These sheets are stacked 100 mm long to make the core of an eight-pole, three-phase motor. Positions are from the axis, with angles from one tooth's centreline.

- Rotor: 41.0 mm diameter, with about 0.75 T in the air gap, changing at 133 Hz.
- Housing: aluminium, 77.0 mm bore. The core must stay gripped at 90 °C.
- Twelve coils, one to a tooth, each 17 turns of 1.1 mm wire, laid by a 2.2 mm needle that enters from the bore.
- End insulators have three 1.9 mm pegs on a 72 mm circle, at 0, 150 and 210 degrees.
- A 2 mm pin in the housing, parallel to a radius at 252 degrees and 12 mm from it on the side toward 342 degrees, reaches to 35 mm from the axis, measured along that radius. It sets the core's angle.
- 200,000 sheets a year.

At 200,000 a year a progressive die is the clear choice. The strip is 0.5 mm M400-50A with an insulating film and a bonding varnish, so eddy currents stay within each sheet and the stack needs no rivets.

The bore is 42 mm, for 0.5 mm of air. A tooth gathers flux from 42π / 12 = 11 mm of bore, so a 6 mm tooth carries 0.75 × 11 / 6 = 1.4 T, which this steel takes without heavy saturation. Behind the middle of a slot the yoke is 4.55 mm deep.

The slot mouths are 2.8 mm, which lets the 2.2 mm needle in. The outside is 77.1 mm: 0.1 mm of interference, of which heating to 90 °C takes about 0.06 mm.

Peg holes of 2.2 mm lie behind teeth, where the yoke is not thinned by a slot. The pin's notch is also behind a tooth, and is 2.2 mm wide.

The model, in CadQuery:

```python
"""Stator lamination. Self-bonding electrical steel M400-50A, with a tooth along x"""

from math import cos, radians, sin, tan
import cadquery as cq

HOUSING_W = 80
BORE_D = 77
SLOTS = 12
SHEET_T = 0.5
SHRINK_FIT = 0.1  # about 0.015 is left in the widest bore at 90 C, which holds some 75 N m
STATOR_ANGLE = 18
DOWEL_X = 12
DOWEL_D = 2
DOWEL_L = 5
NOTCH_PLAY = 0.2
STATOR_BORE_D, TOOTH_W, MOUTH_W = 42, 6, 2.8
SLOT_FROM, SLOT_TO, SLOT_R, TIP_R = 22.6, 34, 0.8, 0.3
PEG_PCD = 72
PEG_HOLE_D = 2.2
PEG_ANGLES = (0, 150, 210)  # uneven, so that the end insulators go on one way only
HALF_SLOT = 180 / SLOTS


def polar(r, angle):
    return r * cos(radians(angle)), r * sin(radians(angle))


PEGS = [polar(PEG_PCD / 2, a) for a in PEG_ANGLES]


def slot_half_width(s):
    """Half the width of a stator slot at s from the axis."""
    return s * tan(radians(HALF_SLOT)) - TOOTH_W / 2 / cos(radians(HALF_SLOT))


def slot():
    """A stator slot along x with its mouth."""
    near, far = slot_half_width(SLOT_FROM), slot_half_width(SLOT_TO)
    mouth = (
        cq.Workplane("XY")
        .center(STATOR_BORE_D / 2, 0)
        .rect(2 * (SLOT_FROM + 1) - STATOR_BORE_D, MOUTH_W)
        .extrude(SHEET_T)
    )
    return (
        cq.Workplane("XY")
        .polyline([(SLOT_FROM, -near), (SLOT_TO, -far), (SLOT_TO, far), (SLOT_FROM, near)])
        .close()
        .extrude(SHEET_T)
        .edges("|Z").edges(">X").fillet(SLOT_R)
        .edges("|Z").edges("<X").fillet(TIP_R)
        .union(mouth)
    )


def dowel_notch(play):
    """In the stator's coordinates: the way that the housing's pin takes along the stack."""
    return (
        cq.Workplane("XY")
        .center(DOWEL_X, -HOUSING_W / 2)
        .rect(DOWEL_D + play, 2 * DOWEL_L + play)
        .extrude(SHEET_T)
        .edges("|Z").fillet(TIP_R)
        .rotate((0, 0, 0), (0, 0, 1), -STATOR_ANGLE)
    )


sheet = (
    cq.Workplane("XY")
    .circle((BORE_D + SHRINK_FIT) / 2)
    .circle(STATOR_BORE_D / 2)
    .pushPoints(PEGS)
    .circle(PEG_HOLE_D / 2)
    .extrude(SHEET_T)
)
stator_slot = slot()
for i in range(SLOTS):
    sheet = sheet.cut(stator_slot.rotate((0, 0, 0), (0, 0, 1), (2 * i + 1) * HALF_SLOT))

result = sheet.cut(dowel_notch(NOTCH_PLAY))
```
